- Supports the 1 mm plastic skins of a drone's right wing between the boom rib and the aileron's servo frame.
- Datum: distance from the aircraft's centre; y aft from the wing datum; z from the chord plane.
- Free bay: 405.5 to 772 from centre.
- Chord: y -67 to 175 at the inner end, -15 to 191 at the outer. About 13% thick.
- A strip lines the leading edge for 12 mm.
- Carbon spar, 14 diameter, at y 62, z 5.5. It must not be held, as the skins grow more with heat than it does.
- A servo lead runs at y 95, z 6.
- Spar and ribs are lowered in from above once this part lies in the lower skin; the upper skin closes last.
- Wing bending: about 42 N m at the inner end in a 3 g gust.
- 40 a year.

A 1 mm plastic skin buckles long before it breaks, so it wants support everywhere rather than at a few more ribs. I fill the bay with rigid polystyrene foam of 35 kg/m³, routed to the wing's inside shape and glued to both skins over its whole face.

The block runs from 408 to 764 mm, clear of the ribs at both ends. It starts 12.5 mm behind the leading edge, just past the strip, and stops 28 mm before the trailing edge, where the section gets too thin to be worth filling.

Two channels open upward, since the spar comes in from above. The spar's is 15 mm wide and 0.3 deeper than the tube's underside, so the tube lies free and the skins can grow past it. The lead's is 10 mm wide. Both are straight and have flat floors, which a router cuts from the top.

The model, in CadQuery:

```python
"""Right outer core."""

import math
import cadquery as cq

WING_WALL = 1.0
SEAM = 0.16  # bond line between two shells
WING_BOND = 0.12
NOSE_LAP = 12
ROOT_X = 118
TIP_X = 1150
ROOT_EDGES, TIP_EDGES = (-108, 162), (38, 208)  # y of the leading and the trailing edge
UPPER = [(0, 0), (0, 0.05), (0.12, 0.115), (0.42, 0.14), (0.72, 0.07), (1, 0)]  # poles of the section, in chords
LOWER = [(0, 0), (0, -0.04), (0.1, -0.045), (0.4, -0.036), (0.72, -0.022), (1, 0)]
SPAR = (62, 5.5)
SPAR_D = 14
LEAD = (95, 6)  # way of the aileron servo's lead
CORE, CORE_TAIL = (408, 764), 28  # from x, to x; how far it ends before the trailing edge


def bezier_at(poles, t):
    n = len(poles) - 1
    return [sum(math.comb(n, i) * t ** i * (1 - t) ** (n - i) * p[c] for i, p in enumerate(poles)) for c in (0, 1)]


def foil_point(poles, t, nose, tail, inset):
    """y and z on one side of an aerofoil, so far under its skin."""
    side = math.copysign(1, poles[1][1])
    net = [(nose + u * (tail - nose), v * (tail - nose)) for u, v in poles]
    y, z = bezier_at(net, t)
    dy, dz = bezier_at([(b[0] - a[0], b[1] - a[1]) for a, b in zip(net, net[1:])], t)
    step = side * inset / math.hypot(dy, dz)
    return y + step * dz, z - step * dy


def foil_side(x, poles, nose, tail, inset, upto):
    ts = [k / 16 for k in range(17)]
    points = [cq.Vector(x, *foil_point(poles, t * upto, nose, tail, inset)) for t in ts]
    return cq.Edge.makeSpline(points, parameters=ts)


def foil(x, nose, tail, inset, upto):
    """A whole aerofoil across x; upto ends it short of the trailing edge."""
    top, bottom = (foil_side(x, poles, nose, tail, inset, upto) for poles in (UPPER, LOWER))
    return cq.Wire.assembleEdges([top, cq.Edge.makeLine(top.endPoint(), bottom.endPoint()), bottom])


def wing_edges(x):
    return [a + (b - a) * (x - ROOT_X) / (TIP_X - ROOT_X) for a, b in zip(ROOT_EDGES, TIP_EDGES)]


RIB_INSET = WING_WALL + WING_BOND - SEAM / 2


def wing_room(x0, x1, upto):
    """What fits between the wing's skins."""
    return cq.Solid.makeLoft([foil(x, *wing_edges(x), RIB_INSET, upto) for x in (x0, x1)], True)


SPAR_CHANNEL, LEAD_CHANNEL = (SPAR[0], SPAR_D + 1, SPAR[1] - SPAR_D / 2 - 0.3), (LEAD[0], 10, 2)
CORE_GAP = 0.5  # behind the nose strip


def wing_core(x0, x1):
    """Rigid foam, bonded to both skins over its whole face, so that they cannot buckle. The tubes lie free in it."""
    front = [(x, wing_edges(x)[0] + NOSE_LAP + CORE_GAP) for x in (x0 - 1, x1 + 1)]
    back = [(x, wing_edges(x)[1] - CORE_TAIL) for x in (x1 + 1, x0 - 1)]
    outline = cq.Workplane("XY").polyline(front + back).close().extrude(50, both=True)
    core = cq.Workplane(obj=wing_room(x0, x1, upto=0.93)).intersect(outline)
    for y, width, floor in (SPAR_CHANNEL, LEAD_CHANNEL):
        channel = cq.Workplane("XY").box(x1 - x0, width, 50 - floor, centered=(False, True, False))
        core = core.cut(channel.translate((x0, y, floor)))
    return core


result = wing_core(*CORE).mirror("YZ")
```
